Under a floor robot, infrared sensors look down for stairs, and each needs a window that keeps dust out and holds the sensor. The window enters from below through a hole of 21.3 × 6.9 mm in a 3.5 mm plastic floor, whose flat underside round the hole measures 32 × 11.3 mm and lies 22 mm above the ground. The sensor is a block of 18.6 × 4.2 mm that drops in from above; its light wall reaches 8.6 mm below its circuit board's upper face and must meet the window, so that no light crosses inside. Brushed dust and damp are normal. Three go into each robot, 300,000 a year.

The window is also the sensor's housing: a clear PC cup, moulded in one piece, so that the pair can be bonded together and then pushed into the hole.

- The body measures 21 × 6.6 mm, which leaves 0.15 mm a side in the hole. Its 1.1 mm walls leave 0.1 mm a side round the sensor at the mouth.
- A bezel of 26 × 9.5 mm covers the hole's edge by 0.8 mm or more and gives the adhesive a face. It is only 1 mm thick and its rim slopes, so little catches on it.
- The optical floor is 1.4 mm thick. The light wall stands on it, 8.6 mm below the cup's rim.

The outer face comes from a polished cavity and the cup's inner floor from a polished core, since the beam crosses both and scratches there would scatter it. A shallow groove runs round the bezel.

The model, in CadQuery:

```python
"""Cliff window. A clear cup with a bezel; z points up from the flat underside round the hole, 22 mm above the ground."""

import cadquery as cq

RIB_DRAFT = 0.5
CLIFF_BEZEL = (26, 9.5)
CLIFF_BODY = (21, 6.6)


def stadium(z, grow=0):
    return cq.Workplane("XY", origin=(0, 0, z)).slot2D(CLIFF_BEZEL[0] + 2 * grow, CLIFF_BEZEL[1] + 2 * grow)


bezel = stadium(0).extrude(-1, taper=10)

body = (
    cq.Workplane("XY")
    .placeSketch(cq.Sketch().rect(*CLIFF_BODY).vertices().fillet(0.8))
    .extrude(9, taper=RIB_DRAFT)
)

cavity = (
    cq.Workplane("XY", origin=(0, 0, 9))
    .rect(CLIFF_BODY[0] - 2 * 1.1, CLIFF_BODY[1] - 2 * 1.1)
    .extrude(0.4 - 9, taper=RIB_DRAFT)
)

groove = stadium(-1, -1.6).extrude(0.2).cut(stadium(-1, -2.2).extrude(0.2))

result = bezel.union(body).cut(cavity).cut(groove)
```
